Job: a seat for the lower end of a pipette's return spring, which also keeps spring and piston together when they are taken out for greasing.

It rests on a ledge in the cylinder (z = 0). The chamber above is Ø11.5; the hole below the ledge is Ø10.7 at its mouth. The spring is Ø10.8 outside and Ø9.4 inside, starts at z = 2, and presses with 5 to 9 N.

The piston's shank, Ø3.6, slides through the middle. It cannot be threaded through a closed hole: it has a flange of Ø11.1 above and a collar of Ø6.5 below, whose top comes no nearer than 1.7 mm under the ledge in use. When someone pulls the piston out, spring and seat must come with it.

Autoclave at 121 °C, some grease. 50,000 a year.

Since the piston is wider than its shank both above and below the seat, the seat has to go on from the side. It is a disc with a 4 mm slot open to one edge, which leaves 0.2 mm on each side of the shank.

The disc is Ø11.4 and 2 mm thick. It overlaps the ledge by 0.35 mm all round except at the slot, close under the coils, so the spring hardly bends it. At 9 N the pressure on the ledge is under 1 MPa, which lets plain PP do the job, and PP stands the autoclave.

A spigot of Ø8.9, 1.2 mm high, stands inside the spring. It centres the coils and stops the disc from sliding off sideways. On removal the piston's Ø6.5 collar catches under the slot and lifts everything out together.

The spigot and the slot both lie in one half of the mould, so the tool needs no slides.

The model, in build123d:

```python
"""Piston retainer. A slotted spring seat that lies on the cylinder's ledge. Piston, seal, spring and seat pull out by the piston's stem as one"""

from build123d import *

CHAMBER_R = 5.75
SEAT_T, SPIGOT_R, SPIGOT_H = 2, 4.45, 1.2
SHANK_R = 1.8


def pins(places, radius, start, end, taper=0, mode=Mode.ADD):
    """Upright round pins, or holes, that narrow from one height to another."""
    with BuildSketch(Plane.XY.offset(start)) as plan:
        with Locations(*places):
            Circle(radius)
    return extrude(plan.sketch, end - start, taper=taper, mode=mode)


r = SHANK_R + 0.2
with BuildPart() as retainer:
    pins([(0, 0)], CHAMBER_R - 0.05, 0, SEAT_T)
    pins([(0, 0)], SPIGOT_R, SEAT_T, SEAT_T + SPIGOT_H)
    with BuildSketch():
        SlotCenterPoint((CHAMBER_R / 2, 0), (0, 0), 2 * r)
    extrude(amount=SEAT_T + SPIGOT_H, mode=Mode.SUBTRACT)

result = retainer.part
```
